Two 30206 taper roller bearings sit back to back on a journal in an arm's levelling pivot, which must turn without play. The journal is 30.017 mm under the first, which is pressed on, and 29.99 from there to its end, so that the second slides off. This part stands between their inner rings and sets how far apart they stay when an end screw clamps the stack with up to 40 kN. The rings' facing ends are nominally 15 mm apart, and reach from the 30 mm bore out to 38.4; beyond that the cages move. Castings and bearings vary, so the fitter must be able to adjust the preload at each arm. It runs in grease, and 200 are needed a year.

The adjustment decides the form: a plain ring whose length the fitter can change. With the bearings back to back, a shorter ring lets the inner rings come closer and raises the preload. Facing can't lengthen it, and the two bearings alone may be 0.4 mm wider together than nominal: a ring of 15 mm, the nominal gap, would then be too short and let the screw overload them. So the ring is made 16 mm long, which leaves another 0.6 for the inner rings' widths and the casting, and is faced down at fitting. That calls for a steel that cuts easily, and C45 is left unhardened.

The outside is 38, just inside the bearing rings' 38.4, so it can't touch a cage. The bore is 30.1, which slides over the journal and leaves the centring to the bearings.

After the chamfers about 340 mm² bear at each end. At 40 kN that is 118 MPa, well under the steel's yield, so the set length holds. The ring is turned from bar and faced in a second chucking, with its finished end seated against freshly turned soft jaws, which keeps the ends parallel. The fitter's facing needs the same, and as it takes that end's chamfers away, the edges are broken again after it.

The part in build123d (millimetres):

```python
"""Bearing spacer."""

from typing import NamedTuple
from build123d import *

class Taper(NamedTuple):
    bore: float
    od: float
    width: float
    cone: float
    cup: float
    roller: float
    rollers: int
    angle: float
    lean: float
    apex: float
    middle: float


ROCKER_BEARING = Taper(30, 62, 17.25, 16, 14, 7.5, 16, 13.856, 11.927, -100.123, 111.295)  # 30206
CONE_BACKS = (136, 183)
HUB_SPACER = CONE_BACKS[1] - CONE_BACKS[0] - 2 * ROCKER_BEARING.cone  # the nominal gap
SPACER_LENGTH = HUB_SPACER + 1  # as made, with stock for the fitter to face off
STUB_WASHER = (38, 6)


def chamfered(points):
    """Corners (diameter, z) or (diameter, z, chamfer) of a turned outline, as plain (diameter, z) points."""
    out = []
    for k, (d, z, *cut) in enumerate(points):
        here = Vector(d / 2, z)
        for other in (points[k - 1], points[(k + 1) % len(points)]) if cut else ():
            step = here + (Vector(other[0] / 2, other[1]) - here).normalized() * cut[0]
            out.append((round(2 * step.X, 3), round(step.Y, 3)))
        out += [] if cut else [(d, z)]
    return out


def half_section(points):
    """The sketch that is revolved about Z."""
    return Face(Wire.make_polygon([(d / 2, 0, z) for d, z in chamfered(points)]))


BEARING_SPACER = [(ROCKER_BEARING.bore + 0.1, 0, 0.5), (STUB_WASHER[0], 0, 0.3), (STUB_WASHER[0], SPACER_LENGTH, 0.3), (ROCKER_BEARING.bore + 0.1, SPACER_LENGTH, 0.5)]  # faced to length at fitting, which sets the preload
points = BEARING_SPACER

with BuildPart() as piece:
    revolve(half_section(points), Axis.Z)

result = piece.part
```
